Each end of a rover's hollow side beam needs a member that holds its two skins apart and gives a removable cover plate something to screw to. A beam has two ends and a rover two beams, so we want eight a year.

Datum: the centre of the beam's end. The skins' inner faces are 90 mm apart and upright. Channels along the top and bottom of the beam leave 290 mm of free height between their legs, centred on the datum. The cover lies flat across the end and has five M5 screws on the centreline, at 0, ±65 and ±130 mm. Behind the end, 25.5 mm is free along the skins and 10 mm in between, where a sensor's cable may run down.

Nothing but knocks and handling loads it. The inside can't be reached once the beam is closed, and dust is everywhere.

A channel fits the job as it comes: its back carries the cover and its two legs lie along the skins. I saw it from 90 × 25 × 2 mm 6061-T6 section, so the only work is cutting and drilling.

At 289 mm it leaves 0.5 mm at each end between the legs above and below. The back sits flush with the beam's end, and the 25 mm legs point inward along the skins, where they just have room.

Each leg offers 25 × 289 = about 7,200 mm² for adhesive, so no rivets have to pass through the skins here. The back has five 6.4 mm holes for M5 clinch nuts. Two millimetres of sheet is too thin for a useful M5 thread, and a loose nut couldn't be held from behind.

CAD program (OpenSCAD, mm):

```openscad
// End rib. The origin is the centre of the beam's end; x runs up and z into the beam.

$fn = 96;

SHEET = 2;
CLINCH_5 = 6.4;  // self-clinching nut: shank
BEAM_LOW = 200;
BEAM_TOP = 540;
BEAM_DEEP = BEAM_TOP - BEAM_LOW;
RAIL_WIDE = 90;
RAIL_LEG = 25;
END_SCREWS = [for (k = [0:4]) -130 + 65 * k];
RIB_HALF = BEAM_DEEP / 2 - RAIL_LEG - 0.5;
eps = 0.01;

// The channel, with its back on z = 0.
module channel(half) {
    difference() {
        translate([-half, -RAIL_WIDE / 2, 0])
            cube([2 * half, RAIL_WIDE, RAIL_LEG]);
        translate([-half - eps, -RAIL_WIDE / 2 + SHEET, SHEET])
            cube([2 * (half + eps), RAIL_WIDE - 2 * SHEET, RAIL_LEG]);
    }
}

difference() {
    channel(RIB_HALF);
    for (x = END_SCREWS)
        translate([x, 0, -eps])
            cylinder(d = CLINCH_5, h = SHEET + 2 * eps);
}
```
